A lever switch tells a model race car that its sensor boom is being lifted by a ramp, and it must keep its place on the boom, since its position sets the angle at which it trips. The switch, 20 x 6.4 x 9 mm, stands on the 1.5 mm boom and has two cross holes for M2 screws, 5.25 and 14.75 mm from its front end and 2.9 mm up; M2 x 5 screws also come up through the boom 2 and 8.5 mm behind that end, 5.2 mm left of the switch's middle. A Ø4.5 screw head stands 18.5 mm behind the same end and 10 mm left. The forces are slight, and the yearly need is one.

The switch can only be held through its sides, so a small block stands beside it and turns the fixing through a right angle.

It is 17.5 x 4 x 6 mm, milled from 6061-T6, in which M2 threads hold at this size. The 4 mm width reaches from the switch's side to 7.2 mm left of its middle, 0.55 mm short of the neighbouring screw head.

Two M2 threads go up from the boom and two go across, 2.9 mm above it. The front cross thread lies midway between the upright ones, 3.25 mm from each, so the threads don't meet. The M2 x 5 screws have 3.5 mm of thread above the boom.

The block is shorter than the switch. It ends 2.75 mm behind the rear cross hole, which is all that this hole needs.

The model, in CadQuery:

```python
"""Switch block. The slope switch is screwed to its side; the origin is under the middle of the block's front end, 5.2 mm left of the switch's middle. x runs to the rear."""

import cadquery as cq

SIDES = (-1, 1)  # front, rear
SWITCH_L = 20
SWITCH_HOLES = [SWITCH_L / 2 + s * 9.5 / 2 for s in SIDES]
SWITCH_HOLE_Z = 2.9
SWITCH_BLOCK, SWITCH_BLOCK_HOLES = (17.5, 4, 6), (2, 8.5)  # length, width, height; screws from its front end

result = (
    cq.Workplane("XY")
    .box(*SWITCH_BLOCK, centered=(False, True, False))
    .faces(">Z")
    .workplane(origin=(0, 0, 0))
    .pushPoints([(x, 0) for x in SWITCH_BLOCK_HOLES])
    .hole(2)  # M2
    .faces("<Y")
    .workplane(origin=(0, 0, 0))
    .pushPoints([(x, SWITCH_HOLE_Z) for x in SWITCH_HOLES])
    .hole(2)  # M2
)
```
